A drone's camera tilts between a motor on one side and a free bearing on the other. Needed: the piece that carries the bearing, 30,000 a year.

All sizes in mm. The tilt axis is z, outward; z 0 lies 0.5 outside the camera's side; y points aft.

- Bearing: 3 x 7 x 3, glued, its inner face at z 0.4. The camera's stub carries the inner ring.
- Support: the camera's frame ends at z 0 in two rods, 3.7 across, at x ±6, y 16. Each is cored for a 1.7 x 5 thread-forming screw.
- Appearance: the other side shows a round housing, 20.4 across and 8.7 deep, with a trim cap 13.1 across glued into its face. Both sides should look alike.
- Load: half of a 12 g camera, plus rotor vibration.
- Ground is 21.5 below the axis.

The bearing needs only 3 mm of depth, but the camera should look the same from both sides. I make a hollow cup of the full 8.7 mm depth in ABS instead of a solid block, which would sink and weigh more. It opens toward the camera, so a plain core forms the inside. If the hollow stopped at z 6 all over, as it does under the cap's recess, the face round the recess would be 2.7 mm thick, against about 1.2 mm elsewhere. If it stopped at y 16.1, the foot's aft wall would be 2.8 mm. Both could sink where they show. So the hollow runs on to z 7.5 wherever it lies more than 7.8 mm from the axis, and to y 17.6 between the screws' wells, which leaves about 1.2 mm in both places.

A boss, 9.6 mm across, stands on the cup's floor and holds the bearing in a 7.1 mm seat, 3 mm deep. Behind the seat the hole narrows to 5.6 mm. That leaves a shoulder for the outer ring and keeps clear of the inner one.

The cup runs out aft into a foot over the two rods. The screws sit in deep wells and clamp a 1.2 mm floor, which leaves 3.8 mm of thread in each rod. A recess, 13.2 mm across, takes the trim cap.

The part in CadQuery (millimetres):

```python
"""Idler cheek."""

import math
import cadquery as cq

THIN = 1.2  # walls and floors
FINE_DRAFT = math.tan(math.radians(0.6))  # bosses, ribs, bores
LEAD_IN = 0.3
SMALL_SCREW = dict(boss=3.7, pilot=1.35, hole=2.0, head=3.6)
BEARING_683 = (3, 7, 3)  # bore, outside, width
GIMBAL_MOTOR = dict(d=15, h=6.5, flange=11, bore=4, screws=3.7)  # two M1.6 on each face
CUP_R, CUP_H, CUP_GAP, CAP_R, REACH = 10.2, 8.7, 0.5, 6.6, 18.5
CUP_FLOOR = GIMBAL_MOTOR["h"] - CUP_GAP
TIE = (6, 16)


def pair(x, y):
    return [(x, y), (-x, y)]


def shrunk(points, by, least=0.3):
    """An anticlockwise outline of (x, y, corner radius) moved inward; least: the smallest radius left."""
    moved = []
    for before, here, after in zip(points[-1:] + points[:-1], points, points[1:] + points[:1]):
        into, out = (cq.Vector(b[0] - a[0], b[1] - a[1]).normalized() for a, b in ((before, here), (here, after)))
        mitre = cq.Vector(-into.y - out.y, into.x + out.x) * (by / (1 + into.dot(out)))
        radius = max(here[2] - by * math.copysign(1, into.cross(out).z), least)
        moved.append((here[0] + mitre.x, here[1] + mitre.y, radius))
    return moved


def outline(points, height):
    """A polygon with rounded corners."""
    face = cq.Face.makeFromWires(cq.Wire.makePolygon([cq.Vector(x, y) for x, y, _ in points], close=True))
    for x, y, radius in points:
        corner = min(face.Vertices(), key=lambda v: (v.Center() - cq.Vector(x, y)).Length)
        face = face.fillet2D(radius, [corner])
    return face.outerWire().moved(cq.Location((0, 0, height)))


def stack(points, levels):
    """A drafted block: the outline at each (height, inset) of levels."""
    wires = [outline(shrunk(points, inset), height) for height, inset in levels]
    return cq.Workplane(obj=cq.Solid.makeLoft(wires, True))


def posts(spots, d, tip, root):
    """Round bosses, or cored holes, that are d across at the tip and widen upward to the root."""
    height = root - tip
    post = cq.Solid.makeCone(d / 2, d / 2 + height * FINE_DRAFT, height)
    return cq.Workplane("XY", origin=(0, 0, tip)).pushPoints(spots).eachpoint(lambda loc: post.moved(loc), True)


def holes(spots, d, start, end):
    return cq.Workplane("XY", origin=(0, 0, start)).pushPoints(spots).circle(d / 2).extrude(end - start)


def bore(d, mouth, end):
    """A central hole with a lead-in chamfer at its mouth."""
    way = math.copysign(1, end - mouth)
    return (
        cq.Workplane("XZ")
        .polyline([(0, mouth), (d / 2 + LEAD_IN, mouth), (d / 2, mouth + way * LEAD_IN), (d / 2, end), (0, end)])
        .close()
        .revolve(360, (0, 0, 0), (0, 1, 0))
    )


def cheek_outline():
    back, half = REACH + 0.4, TIE[0] + 2.9
    return [
        (CUP_R, -CUP_R, CUP_R - 0.1),
        (CUP_R, 2, 20),
        (half, back, 2.8),
        (-half, back, 2.8),
        (-CUP_R, 2, 20),
        (-CUP_R, -CUP_R, CUP_R - 0.1),
    ]


def cheek_hollow(floor):
    inside = CUP_R - THIN - 0.15
    points = [
        (inside, -inside, inside - 0.1),
        (inside, 2, 20),
        (inside - 0.9, 12.8, 1),
        (TIE[0] - 2.9, 12.8, 1),
        (TIE[0] - 2.9, REACH - 0.9, 0.5),
        (2.9 - TIE[0], REACH - 0.9, 0.5),
        (2.9 - TIE[0], 12.8, 1),
        (0.9 - inside, 12.8, 1),
        (-inside, 2, 20),
        (-inside, -inside, inside - 0.1),
    ]
    return stack(points, [(floor, 0), (-1, -(floor + 1) * FINE_DRAFT)])


def cheek():
    """A shallow cup round a gimbal motor or bearing, open toward -z, with a recess for its cap."""
    # round the cap's recess the hollow runs on past the floor, so that the face doesn't sink
    hollow = cheek_hollow(CUP_H - THIN).cut(posts([(0, 0)], 2 * (CAP_R + THIN), CUP_FLOOR, CUP_H))
    return (
        stack(cheek_outline(), [(0, 0), (CUP_H - 1, 0.14), (CUP_H, 1)])
        .cut(hollow)
        .cut(bore(2 * CAP_R, CUP_H, CUP_FLOOR + THIN))
        .cut(posts(pair(*TIE), SMALL_SCREW["head"], THIN, CUP_H + 1))
    )


_, outside, width = BEARING_683
result = (
    cheek()
    .union(posts([(0, 0)], outside + 2.6, 0.4, CUP_FLOOR))
    .cut(bore(outside + 0.1, 0.4, 0.4 + width))
    .cut(holes([(0, 0)], outside - 1.4, 0.4 + width, CUP_FLOOR))
    .cut(holes(pair(*TIE), SMALL_SCREW["hole"], 0, THIN))
)
```
